Housing for a quarter-turn tap valve, hot drinking water, 500,000 a year. Stations in mm from the tap's landing face, positive toward the inlet.

- Tap: G1/2 thread, core 18.63, from 2.5; O-ring 18.5 x 2 in a 21.8 counterbore, 0 to 2.5; gallery 9 to 16; seat 22.8.
- Outside: M23.4x1 bell thread, −7.4 to −4.4; 17 mm socket above.
- Spindle: shank 8.94, O-rings 9.5 unsqueezed at −6 and −1; collar 12 across, thrusting outward at 2.9 through a 0.5 washer; bar 14.6x5 at 4.6 to 8.6, stopped on the lug axis and 90° anticlockwise (handle view).
- Retaining clip: underside −12.75.
- Discs: 14.7 across, 8.6 to 17.8. From 14.8, non-turning lugs 16.7 across, 2.3 wide. Outflow at 11.1 to 14.8, on the lug axis.
- Seal: sleeve 15.2; retaining bead 16.3, 19.3 to 20.5; shoulder 21.8.

Loads: 12 N m tightening, 6 N m on stops, 35 bar.

The threads and sealing diameters call for turning, so this is brass bar: CW617N as listed, CW724R for drinking water. Bores of 15, 12.2 and 9 mm step down from the inlet and are cut in one chucking. A 15° lead-in opens to 9.54 mm, just wider than the unsqueezed O-rings.

The 18.4 mm barrel passes the tap thread. Two sawn windows, 5 mm long, face the outflow. Keyways 17 mm across and 2.5 mm wide hold the lugs and run out into the windows, which lets broach chips escape.

The stop pocket leaves two lands. At 6 N m their 1.3 × 3.5 mm contacts see 6000 / (2 × 6.2 × 4.55) = 106 MPa. A 16 mm recess behind them gives chip room and sets the thinnest ring in the tightening path, 18.6 over 16 mm. It is pulled with about 2.9 kN over 71 mm², or 41 MPa.

A 16.4 mm groove catches the seal's bead. The mouth ends at 21.8, 1 mm short of the nearest seat.

The model, in FreeCAD:

```python
"""Body."""

import FreeCAD as App
import Part
from FreeCAD import Vector
from math import cos, radians, sin, tan

MOUNT = dict(major=20.8, pitch=1.814, angle=55, depth=1.09, root_w=0.33, start=0.9, turns=5)  # G1/2 A (ISO 228, 20.67 to 20.955) into the tap; flat crests
TRIM = dict(major=23.4, pitch=1, angle=60, depth=0.55, root_w=0.24, start=-8.6, turns=5)  # the usual 0.92 in fine thread for a trim bell
HEX_FLATS, HEX_CORNERS, HEX_TOP_D = 17, 19.1, 16  # for a 17 mm spanner, corners and crown turned
TOP_Z, HEX_Z = -12.6, -7.4
TRIM_END_Z, TRIM_RELIEF_D = -4.4, 22.1
FLANGE_D, FLANGE_T = 23.7, 3.3
ROOT_D = 18.6  # floor of the O-ring's groove, and the land on which the mounting thread starts
MOUNT_START_Z, MOUNT_END_Z, STEP_Z = 2.5, 8.3, 8.7
BARREL_D, MOUTH_Z = 18.4, 21.8  # passes the 18.63 core of the tap's G1/2 thread
WINDOW_Z, WINDOW_W = 9.7, 5
WINDOW_R, WINDOW_FLOOR = 25, 5.4  # the saw's radius, and how near it comes to the axis
EDGE = 0.3
GUIDE_D = 9  # reamed
BORE_D = 15
SHOULDER_Z = 2.4
LEAD_L, LEAD_ANGLE = 1, 15  # lead-in for the spindle's O-rings
LAND_D, LAND_Z = 12.2, 8.1  # two stop lands
POCKET_D = 14.8
RECESS_D, RECESS_W = 16, 1.5  # chip room behind the lands
KEY_W, KEY_SPAN = 2.5, 17  # keyways for the fixed disc
CATCH_D, CATCH_Z = 16.4, 19  # groove for the seal's bead, as wide as the chip room
WASHER_T = 0.5
COLLAR_T = RECESS_W
WING_W = 5
COLLAR_Z = SHOULDER_Z + WASHER_T
WING_Z = COLLAR_Z + COLLAR_T


def half_section(points):
    """A polygon of (diameter, station) corners, to be revolved."""
    corners = [Vector(d / 2, 0, z) for d, z in points]
    return Part.makePolygon(corners + corners[:1])


def body_outside():
    """(diameter, station) from the hexagon's top to the mouth."""
    crown = (HEX_CORNERS - HEX_TOP_D) / 2
    trim = (TRIM["major"] - TRIM_RELIEF_D) / 2
    flange = (FLANGE_D - TRIM_RELIEF_D) / 2
    mount = (MOUNT["major"] - ROOT_D) / 2
    return [
        (HEX_TOP_D, TOP_Z), (HEX_CORNERS, TOP_Z + crown), (HEX_CORNERS, HEX_Z),
        (TRIM_RELIEF_D, HEX_Z), (TRIM["major"], HEX_Z + trim), (TRIM["major"], TRIM_END_Z - trim),
        (TRIM_RELIEF_D, TRIM_END_Z), (TRIM_RELIEF_D, -FLANGE_T), (FLANGE_D, flange - FLANGE_T),
        (FLANGE_D, -EDGE), (FLANGE_D - 2 * EDGE, 0),
        (ROOT_D, 0), (ROOT_D, MOUNT_START_Z), (MOUNT["major"], MOUNT_START_Z + mount),
        (MOUNT["major"], MOUNT_END_Z - mount), (ROOT_D, MOUNT_END_Z),
        (ROOT_D, STEP_Z), (BARREL_D, STEP_Z + (ROOT_D - BARREL_D) / 2),
        (BARREL_D, MOUTH_Z - EDGE), (BARREL_D - 2 * EDGE, MOUTH_Z)]


def body_inside():
    """(diameter, station) from the mouth to the guide bore."""
    lead_d = GUIDE_D + 2 * LEAD_L * tan(radians(LEAD_ANGLE))
    return [
        (BORE_D + 2 * EDGE, MOUTH_Z), (BORE_D, MOUTH_Z - EDGE), (BORE_D, LAND_Z),
        (LAND_D, LAND_Z), (LAND_D, SHOULDER_Z), (lead_d, SHOULDER_Z),
        (GUIDE_D, SHOULDER_Z - LEAD_L)]


def stop_pocket():
    """What the wings sweep in a quarter turn: a bow tie that leaves two lands."""
    height = LAND_Z - WING_Z
    near, far = -WING_W / 2, WING_W / 2 - POCKET_D
    base = Vector(0, 0, WING_Z)
    return (
        Part.makeBox(POCKET_D, POCKET_D, height, Vector(near, far, WING_Z))
        .fuse(Part.makeBox(POCKET_D, POCKET_D, height, Vector(far, near, WING_Z)))
        .common(Part.makeCylinder(POCKET_D / 2, height, base))
        .fuse(Part.makeCylinder(LAND_D / 2, height, base))
    )


def thread_groove(major, pitch, angle, depth, root_w, start, turns):
    """The groove of a thread, turn by turn."""
    over = 0.1
    mouth_w = root_w + 2 * (depth + over) * tan(radians(angle / 2))
    path = Part.Wire(Part.makeHelix(pitch, pitch, major / 2).Edges)
    profile = half_section([
        (major - 2 * depth, root_w / 2), (major - 2 * depth, -root_w / 2),
        (major + 2 * over, -mouth_w / 2), (major + 2 * over, mouth_w / 2),
    ])
    turn = path.makePipeShell([profile], True, True)
    return [turn.translated(Vector(0, 0, start + k * pitch)) for k in range(turns)]


grooves = thread_groove(**MOUNT) + thread_groove(**TRIM)
body = Part.Face(half_section(
    body_outside() + body_inside() + [(GUIDE_D, TOP_Z + EDGE), (GUIDE_D + 2 * EDGE, TOP_Z)]
)).revolve(Vector(0, 0, 0), Vector(0, 0, 1), 360)
for d, z in ((RECESS_D, COLLAR_Z), (CATCH_D, CATCH_Z)):
    body = body.cut(Part.makeCylinder(d / 2, RECESS_W, Vector(0, 0, z)))

# Hexagon
hex_r = HEX_FLATS / cos(radians(30)) / 2
corners = [
    Vector(hex_r * cos(radians(60 * k)), hex_r * sin(radians(60 * k)), TOP_Z) for k in range(6)]
hexagon = Part.Face(Part.makePolygon(corners + corners[:1])).extrude(Vector(0, 0, HEX_Z - TOP_Z))
body = body.cut(
    Part.makeCylinder(FLANGE_D / 2, HEX_Z - TOP_Z, Vector(0, 0, TOP_Z)).cut(hexagon))

# Outlet windows
for x in (WINDOW_FLOOR + WINDOW_R, -WINDOW_FLOOR - WINDOW_R):
    body = body.cut(Part.makeCylinder(WINDOW_R, WINDOW_W, Vector(x, 0, WINDOW_Z)))

# Stop pocket
body = body.cut(stop_pocket())

# Keyways, which run out into the windows
keyways = Part.makeBox(
    KEY_SPAN, KEY_W, MOUTH_Z - WINDOW_Z - WINDOW_W,
    Vector(-KEY_SPAN / 2, -KEY_W / 2, WINDOW_Z + WINDOW_W))
keyways = keyways.makeFillet(EDGE, [e for e in keyways.Edges if e.BoundBox.ZLength > 1])
body = body.cut(keyways).removeSplitter()

# Threads
for turn in grooves:
    body = body.cut(turn)

result = body
Part.show(result)
```
